Two parallel scissor arms, 70 mm deep with corner radii of up to 10 mm and facing sides 290 mm apart, need a cross member that makes them one stiff frame. Its axis lies on the arms' centre line, 50 mm in from an end pivot where the 45 mm head of an axle stands between the arms. Unequal loading twists it: allow 1 kN of difference between the arms at a lever of 450 mm; a year's tables take 800.

The duty is torsion, 1 kN x 450 mm = 450 N m, and a closed round tube carries that with the least steel.

I take standard 48.3 x 3.2 mm tube in S355. Its torsional modulus is about 9,600 mm³, so the stress is 47 MPa. The diameter is near the most that fits: the axle head leaves 50 - 22.5 - 24.2 = 3.3 mm beside it, and the arm's flat side is at least 50 mm high between its corner radii, so the tube's whole rim lands on flat metal for the weld.

It is sawn square to 290 mm, exactly the gap, and so spaces the arms in the welding jig. No other machining is needed, and it is painted with the frame.

The model, in CadQuery:

```python
"""Inner pipe."""

import cadquery as cq

ARM_BOX = (70, 40, 6, 9)
INNER_Y = 165
PIPE_D = 48.3
PIPE_WALL = 3.2

INNER_GAP = 2 * INNER_Y - ARM_BOX[1]
d = PIPE_D
wall = PIPE_WALL
length = INNER_GAP

result = (
    cq.Workplane("XY")
    .workplane(offset=-length / 2)
    .circle(d / 2)
    .circle(d / 2 - wall)
    .extrude(length)
)
```
